- Joins a counterbalance's rod eye to the heel of a robot's link arm. The eye swings on a spherical bearing.
- Depths from the heel's machined outer seat: outer cheek 0 to 24 mm, bore 46; bearing inner ring 32 to 72 mm, bore 40; loose spacer 72 to 82 mm; inner cheek 82 to 101 mm, bore 40, closed at its end.
- The inner ring must be clamped endways, so that it cannot turn on the pin.
- The seat lies at the bottom of a recess 80 mm across and 24 mm deep, and has two M8 threads on a 62 mm circle.
- Load: 61 kN across the pin at the bearing's middle, varying with every cycle.
- The pin goes in from outside, after the eye is in place.
- 1,000 a year.

With its supports 78.5 mm apart and the load near the middle, the pin bends with 61 kN × 78.5 mm / 4 = 1.2 kN m. On a 40 mm journal that is 190 MPa, which suits 42CrMo4. Journal and shank are hardened and ground, 0.05 mm under their bores.

The pin is stepped. A 46 mm shank fills the outer cheek and ends in a shoulder that meets the inner ring. The 40 mm journal goes on through ring and spacer and 17 mm into the inner cheek.

A flange of 78 × 10 mm takes the two M8 screws. When the shoulder meets the ring, the flange still stands 1 mm off its seat. The screws therefore clamp the ring against the spacer; a flange that touched first would leave it loose. Flange, gap and screw heads come to 19 mm and stay inside the recess. A centre hole in the tip supports the pin for turning and grinding.

The part in build123d (millimetres):

```python
"""Heel pin. z = 0 is the flange's inner face, 1 mm outside the heel's seat; the journal points to -z, into the heel."""

import math
from collections import namedtuple
from build123d import *

CENTRE_HOLE = 6  # deep, 60 degrees
PLAY = 0.05  # of pilots and running fits, off the shaft's diameter
CLEAR = {3: 3.4, 4: 4.5, 5: 5.5, 6: 6.6, 8: 9, 10: 11, 12: 13.5, 16: 17.5, 20: 22, 24: 26}
Bolts = namedtuple("Bolts", "circle count m start")
HEEL_SEAT_Y = -280
ROD_Y = -228
HEEL_PIN, HEEL_SHANK = (40, 100, 78, 10), 46  # journal, length, flange diameter and thickness; the shank ends in a shoulder
HEEL_GAP = 1
Joint = namedtuple("Joint", "bore d wide ring ball clip")  # spherical plain bearings with a wide inner ring, ISO 12240-1 series W
Circlip = namedtuple("Circlip", "groove thick wide")  # DIN 472
ROD_BEARING = Joint(40, 62, 40, 22, 53, Circlip(65, 2, 5.5))


def up(z, x=0, y=0):
    return Plane((x, y, z), x_dir=(1, 0, 0), z_dir=(0, 0, 1))


def polar(r, angle, about=(0, 0)):
    return about[0] + r * math.cos(math.radians(angle)), about[1] + r * math.sin(math.radians(angle))


def ring(bolts):
    return [polar(bolts.circle / 2, bolts.start + 360 * k / bolts.count) for k in range(bolts.count)]


def grid(w, h):
    return [(-w / 2, -h / 2), (w / 2, -h / 2), (w / 2, h / 2), (-w / 2, h / 2)]


def spread(plane, spots):
    """A place at each spot of a plane."""
    return [plane.location * Pos(u, v) for u, v in spots]


def outline(points, radius=0):
    """A polygon with rounded corners."""
    face = Face(Wire.make_polygon([(u, v, 0) for u, v in points]))
    face = face if face.normal_at().Z > 0 else Face(Wire.make_polygon([(u, v, 0) for u, v in points[::-1]]))
    return face.fillet_2d(radius, face.vertices()) if radius else face


def turned(profile, plane=Plane.XY):
    """A closed profile of (diameter, height), revolved about the plane's normal."""
    face = Face(Wire.make_polygon([(d / 2, 0, z) for d, z in profile]))
    return Solid.revolve(face, 360, Axis.Z).moved(plane.location)


def barrel(d, z0, z1, bore=0, plane=Plane.XY):
    return turned([(bore, z0), (d, z0), (d, z1), (bore, z1)], plane)


def prism(face, plane, amount):
    return Solid.extrude(face.moved(plane.location), plane.z_dir * amount)


Cut = namedtuple("Cut", "kind name plane spots d depth over extra")


def drilled(name, plane, spots, d, depth, over=0):
    return Cut("drill", name, plane, spots, d, depth, over, None)


def core_hole(cut):
    """Diameter and depth of the hole that is drilled ahead of a tap or reamer."""
    if cut.kind == "ream":
        return round(cut.d) - (0.25 if cut.d > 13 else 0.2), cut.depth + 2
    return cut.d - cut.extra[0], cut.extra[1]


def point(d):
    """Length of a 118 degree drill point."""
    return d / 2 / math.tan(math.radians(59))


def cutter(cut):
    """The room that one spot of a feature takes away."""
    d, deep, over = cut.d, -cut.depth, cut.over
    if isinstance(d, tuple):
        return prism(outline(grid(*d)), Plane.XY, over)
    if cut.kind == "bore" and cut.extra[0]:
        lead = cut.extra[0]
        return turned([(0, deep), (d, deep), (d, -lead), (d + 2 * lead, 0), (0, 0)])
    if cut.kind == "lead":
        return turned([(0, deep), (d, deep), (d + 2 * cut.depth, 0), (0, 0)])
    if cut.kind == "edge":
        profile = Face(Wire.make_polygon([(d / 2 + 2 * deep, 0, -deep), (d / 2 - deep, 0, -deep), (d / 2 - deep, 0, 2 * deep)]))
        return Solid.revolve(profile.rotate(Axis.Z, -cut.extra), 2 * cut.extra, Axis.Z)
    if cut.kind in ("face", "bore", "sink", "groove"):
        return barrel(d, deep, over)
    if cut.kind == "drill":
        return turned([(0, deep - point(d)), (d, deep), (d, over), (0, over)])
    core, bottom = core_hole(cut)
    return turned([(0, -bottom - point(core)), (core, -bottom), (core, deep), (d, deep), (d, over), (0, over)])


def machine(cuts):
    """Takes the features off the piece that is being built, one after the other."""
    for cut in cuts:
        room = cutter(cut)
        add([room.moved(place) for place in spread(cut.plane, cut.spots)], mode=Mode.SUBTRACT, clean=False)


HEEL_BOLTS = Bolts(62, 2, 8, 0)


def solid_of(profile):
    """A turned piece with no bore."""
    return turned([(0, profile[0][1]), *profile, (0, profile[-1][1])])


HEEL_STEP = HEEL_SEAT_Y - HEEL_GAP - ROD_Y + ROD_BEARING.wide / 2  # of the shoulder, from the flange
HEEL_PROFILE = [(HEEL_PIN[0] - 2, -HEEL_PIN[1]), (HEEL_PIN[0] - PLAY, 2 - HEEL_PIN[1]), (HEEL_PIN[0] - PLAY, HEEL_STEP), (HEEL_SHANK - PLAY, HEEL_STEP), (HEEL_SHANK - PLAY, 0),
                (HEEL_PIN[2], 0), (HEEL_PIN[2], HEEL_PIN[3] - 1), (HEEL_PIN[2] - 2, HEEL_PIN[3])]
HEEL_PIN_JIG = [drilled("screws", up(HEEL_PIN[3]), ring(HEEL_BOLTS), CLEAR[8], HEEL_PIN[3] + 1)]

with BuildPart() as pin:
    add(solid_of(HEEL_PROFILE))
    add(turned([(0, 0), (2 * CENTRE_HOLE * math.tan(math.radians(30)), 0), (0, CENTRE_HOLE)], up(-HEEL_PIN[1])), mode=Mode.SUBTRACT)
    machine(HEEL_PIN_JIG)

result = pin.part
```
